We need a carrier across the robot, above its sliding lid, for lidar, roof moulding, flag and antenna. Origin: on the lidar's axis, level with the lid guides' tops; x left, y rearward, mm.

- Side walls: outer faces at x = ±243.9, with M5 nuts at y = 15 and 90, 41.8 below.
- The lid's top runs at z = -3.8 and can lift to -2.6 in its guides.
- Lidar bracket: 4 mm rivets at (±102, ±20). The lidar's four screws, on a 64 mm circle at 45°, are turned from below.
- Flag bracket: rivets at (154 and 172, 58 and 144); its screw at (163, 110.5) is also turned from below.
- Roof: 4.2 mm screws from below at (±200, 15) and (±110, 130), head and washer 4.5 high. It is plastic and shrinks in the cold.
- Antenna: 70 x 40 mm, bonded at (-70, 90).
- The roof's inside is at z = 33 at x = ±185, 20 at ±219, and 23 at y = 160.

Lidar 0.8 kg; -30 to +55 °C; 1,000 a year.

The lid passes right underneath, so all stiffness has to stand upward. The beam is a shallow channel, 200 mm wide, of 1.9 mm 5052 aluminium, laser-cut, bent and anodised. Its underside lies 1.2 mm above the guides.

The front flange is 22 mm high and the rear one 14 mm. Their ends slope down to stay under the falling roof. Four 48 mm wide tabs reach down outside the walls, clear of the lid, and take M5 screws through 6.6 mm holes, which absorb the error of several bends.

The roof's screws sit in 7 x 5 mm slots, long side across the robot, so the plastic can shrink without straining its bosses. The brief's head and washer would hang 4.5 mm under the beam, down to z = -3.3, and the lid can lift to -2.6, an overlap of 0.7 mm. So the roof's designer is asked for 4.2 mm screws with a flanged head at least 11 mm across and at most 2.8 mm high, without a washer. That leaves 1 mm, enough even if the beam sits 0.8 mm low in its tabs' holes, and the head covers the slot with the screw at either end. Five 12 mm holes let the lidar's and flag's screws and their key through from below. Brackets are riveted through 4.2 mm holes. There is also an 80 mm opening behind the lidar.

The model, in OpenSCAD:

```openscad
// Lidar beam.
// A channel across the lid, from wall to wall; it carries lidar, hump, flag and antenna.
// Drawn in the robot's coordinates: the brief's origin lies at (0, -290, 639.8).

$fn = 96;
eps = 0.1;

LIDAR_Y = -290;
LIDAR_PCD = 64;
FLAG_FOOT = [163, -172, 685];
FLAG_LEAN = 10;
FLAG_SINK = 36;
HUMP_BOSSES = [for (p = [[200, -275], [110, -160]], s = [1, -1]) [s * p.x, p.y]];
T = 3.04;
W = 1.9;
WALL_BEND_R = 2;
// rivets join one flange to one face; where bends add up, M5 screws go through wide holes into clinch nuts
RIVET_HOLE = 4.2;
FRAME_HOLE = 6.6;
BAY_HALF = 242;
BEAM_HALF = 219;
BEAM_SPAN = [-330, -138];
BEAM_Z = 641;
BEAM_TAB = 48;
BEAM_SCREWS = [[-275, 598], [-200, 598]];
FLAG_RIVETS = [for (y = [-232, -146], x = [-9, 9]) [FLAG_FOOT.x + x, y]];
BRIDGE_RIVETS = [for (x = [-102, 102], y = [-20, 20]) [x, LIDAR_Y + y]];
LIDAR_SCREWS = [for (a = [45:90:315]) [0, LIDAR_Y] + LIDAR_PCD / 2 * [cos(a), sin(a)]];

top = BEAM_Z + 22;
front = BEAM_SPAN[0];
rear = BEAM_SPAN[1];
bend = WALL_BEND_R + W;  // outer bend radius

// On the flag's axis, under the foot of its base.
flag = [FLAG_FOOT.x, FLAG_FOOT.y - (FLAG_SINK + T + 4) * sin(FLAG_LEAN)];

function arc(c, r, from, to, n = $fn / 4) =
    [for (i = [0:n]) let (a = from + (to - from) * i / n) c + r * [cos(a), sin(a)]];

// The section of a sheet folded into a U between a and b. The outside of its web
// lies at web, its legs point up (1) or down (-1) and end at end_a and end_b.
module folded(a, b, web, up, end_a, end_b) {
    ca = [a + bend, web + up * bend];
    cb = [b - bend, web + up * bend];
    polygon(concat(
        [[a, end_a]],
        arc(ca, bend, 180, 180 + up * 90),
        arc(cb, bend, -up * 90, 0),
        [[b, end_b], [b - W, end_b]],
        arc(cb, WALL_BEND_R, 0, -up * 90),
        arc(ca, WALL_BEND_R, 180 + up * 90, 180),
        [[a + W, end_a]]
    ));
}

module channel() {
    intersection() {
        translate([-BEAM_HALF, 0, 0])
            rotate([90, 0, 90])
                linear_extrude(2 * BEAM_HALF)
                    folded(front - bend, rear + bend, BEAM_Z, 1, top, top - 8);
        translate([0, rear + 10, 0])
            rotate([90, 0, 0])
                linear_extrude(rear - front + 20)
                    polygon([
                        [BEAM_HALF, BEAM_Z], [BEAM_HALF, BEAM_Z + 10], [185, top],
                        [-185, top], [-BEAM_HALF, BEAM_Z + 10], [-BEAM_HALF, BEAM_Z]
                    ]);
    }
}

module tabs() {
    x = BAY_HALF + 2 * W;
    for (p = BEAM_SCREWS)
        translate([0, p[0] + BEAM_TAB / 2, 0])
            rotate([90, 0, 0])
                linear_extrude(BEAM_TAB)
                    folded(-x, x, BEAM_Z + W, -1, 588, 588);
}

// Cuts its outline through the web at each point.
module web_cut(points) {
    for (p = points)
        translate([p.x, p.y, BEAM_Z - eps])
            linear_extrude(W + 2 * eps)
                children();
}

module stadium(length, height) {
    hull()
        for (s = [-1, 1])
            translate([s * (length - height) / 2, 0])
                circle(d = height);
}

module lidar_beam() {
    difference() {
        union() {
            channel();
            tabs();
        }
        for (p = BEAM_SCREWS)
            translate([-260, p[0], p[1]])
                rotate([0, 90, 0])
                    cylinder(d = FRAME_HOLE, h = 520);
        web_cut(concat(BRIDGE_RIVETS, FLAG_RIVETS)) circle(d = RIVET_HOLE);
        web_cut([[30, -195]]) circle(d = 80, $fn = 192);
        // for flanged heads, 11 across and at most 2.8 high, which clear the lid
        web_cut(HUMP_BOSSES) stadium(7, 5);
        // for the screws and their key
        web_cut(concat(LIDAR_SCREWS, [flag])) circle(d = 12);
    }
}

lidar_beam();
```
